The back of a hand pipette's tubular body needs a panel for the palm. It also forms the underside of the hook that hangs on the index finger. Heights are from the body's underside, distances from its axis.
- Body tube: radius 10.7 mm at the foot, growing 0.01 mm per mm. Each side has a 0.5 mm deep lengthwise ledge, level with the axis, to hold on to.
- Finished grip: radius 12.25 mm at most at the foot, growing likewise.
- Seam with the body: 3.5 mm ahead of the axis at the foot, 2.6 mm at height 77, then curving back under the hook, which ends 43 mm behind the axis.
- A 7 × 18 mm window centred at height 65.5 stays visible; its 1.2 mm rim must be covered.
- A 12 × 1 mm tag sits inside the hook.
- A thumb push of 100 N comes back through the hook.
- 4 to 40 °C, wiped with 70% ethanol.
- Fitted by hand from behind, 50,000 a year.

One shell, 1.4 mm thick, does both jobs: it wraps the tube and bends out under the hook. It is moulded in PC-ABS and drawn along its length, so no parting line runs down the palm or across the finger. The window opening lies across the draw, so a side core no larger than the opening forms it.

Its edges reach past the tube's widest point and carry ribs that drop behind the two ledges. To get there each side opens 0.45 mm, and 0.55 mm at the foot, where the edges reach furthest round. The strain is at most about 2 × 0.55 × 1.4/(π × 11.4²) = 0.4%, which PC-ABS takes easily, so no screws or glue are needed.

The hook part is hollow, which leaves room for the tag. The finger's push goes up through the shell's edges into the body. With at least 20 mm of edge on each side, 100 N gives 100/(2 × 20 × 1.4) = 1.8 MPa there. How far the shell bends under the finger is to be tested.

The opening is 7.2 × 18.2 mm. That clears the window by 0.1 mm all round and still covers 1.1 mm of its rim. Resistance to repeated ethanol wiping is to be tested.

The model, in build123d:

```python
"""Grip panel."""

import math
from functools import cache
from build123d import *

DRAFT = 0.01  # mm a mm, on long moulded faces
SUB = Mode.SUBTRACT
GRIP_R = 12.25
NOSE_Y = 21.5
NOSE_RAKE = 0.028
PANEL_WALL = 1.4
HOOK_Y = 42
HOOK_SLOPE = 0.1
SEAM = [(-2.6, 77), (-1.3, 85), (2, 89.7), (8, 93.4), (15, 96), (22, 97.6)]
PANEL_ROWS = [(0, 77, 13.2, 75, 12.92), (0.3, 86, 14.6, 81, 13), (4, 92, 17.6, 86, 13), (12, 96, 22, 89.3, 12.8), (21, 98.5, 27, 90.6, 12.7),
              (30, 100, 32.5, 89.6, 13.2), (38, 101, 38.5, 87.2, 14), (46, 102, 45, 84.5, 15)]  # middle y, z; keel y, z; half width
CATCH, CATCH_Y = 0.5, 0.2  # ledges that hold the grip panel
WINDOW_W = 7
WINDOW_L = 18
WINDOW_H = 65.5
WINDOW_Y = 7


def block(x, y, z, mode=Mode.ADD):
    """A box between pairs of coordinates."""
    with Locations((x[0], y[0], z[0])):
        return Box(x[1] - x[0], y[1] - y[0], z[1] - z[0], align=Align.MIN, mode=mode)


def egg(z, half, nose, flat=0, hook=None):
    """The handle's section: flat sides and half an ellipse to the nose; behind, a half round or the hook's outline."""
    with BuildSketch(Plane.XY.offset(z)) as sketch:
        with BuildLine():
            EllipticalCenterArc((0, -flat), half, nose - flat, start_angle=180, arc_size=180)
            for x in (-half, half) if flat else ():
                Line((x, -flat), (x, 0))
            if hook:
                side = [(half, 0), (half - 0.35, hook - 27), (half - 2.1, hook - 12), (half - 6.3, hook - 2.8)]
                Spline(*side, (0, hook), *[(-x, y) for x, y in side[::-1]], tangents=[(0, 1), (0, -1)])
            else:
                CenterArc((0, 0), half, 0, 180)
        make_face()
    return sketch.sketch.face()


def grip_r(h):
    return GRIP_R + DRAFT * h


def nose_y(h):
    return NOSE_Y + NOSE_RAKE * h


@cache
def envelope(wall=0):
    return Solid.make_loft([egg(h, grip_r(h) - wall, nose_y(h) - wall, hook=HOOK_Y + DRAFT * h - wall).outer_wire() for h in (-6, 110)])


@cache
def behind_seam():
    """All that lies on the grip panel's side of the seam."""
    y, z = SEAM[-1]
    with BuildPart() as part:
        with BuildSketch(Plane.YZ):
            with BuildLine():
                Spline(*SEAM, tangents=[(0.012, 1), (1, HOOK_SLOPE)])
                Polyline(SEAM[-1], (y + 50, z + 50 * HOOK_SLOPE), (y + 50, -30), (-3.9, -30), SEAM[0])
            make_face()
        extrude(amount=40, both=True)
    return part.part


def catches(play):
    """Flats on the body's sides, which end in a ledge; the grip panel fills them."""
    with BuildPart() as part:
        for h in (-1, 95):
            with BuildSketch(Plane.XY.offset(h)):
                with Locations((grip_r(h) - PANEL_WALL - 0.15 - CATCH + play, CATCH_Y - DRAFT * h - 3 * play)):
                    Rectangle(4, 8, align=(Align.MIN, Align.MAX))
        loft()
        mirror(about=Plane.YZ)
    return part.part


def window_outline(rim):
    with BuildSketch(Plane.XZ.offset(-WINDOW_Y)) as sketch:
        with Locations((0, WINDOW_H)):
            RectangleRounded(WINDOW_W + 2 * rim, WINDOW_L + 2 * rim, 1.5 + rim)
    return sketch.sketch


@cache
def panel_form(wall=0):
    """The grip, which bends over into the hook's underside."""
    straight = [(0, h, grip_r(h) - 0.1, h, grip_r(h) - 0.1) for h in range(-2, 70, 10)]
    with BuildPart() as part:
        for y, z, keel_y, keel_z, half in straight + PANEL_ROWS:
            depth = Vector(0, keel_y - y, keel_z - z)
            oval = [((half - wall) * math.sin(k * math.pi / 12), (depth.length - wall) * math.cos(k * math.pi / 12), 0) for k in range(-8, 9)]
            with BuildSketch(Plane((0, y, z), (1, 0, 0), Vector(1, 0, 0).cross(depth))):
                with BuildLine():
                    add(Edge.make_spline(oval, parameters=list(range(17))))
                    Line(oval[0], oval[-1])
                make_face()
        loft()
        add(envelope(wall), mode=Mode.INTERSECT)
    return part.part


with BuildPart() as room:
    add(panel_form(PANEL_WALL))
    add(catches(0.05), mode=SUB)
with BuildPart() as part:
    add(panel_form())
    add(behind_seam(), mode=Mode.INTERSECT)
    block((-20, 20), (-20, 20), (-5, 0), SUB)
    add(room.part, mode=SUB)
    extrude(window_outline(0.1), -10, mode=SUB)

result = part.part
```
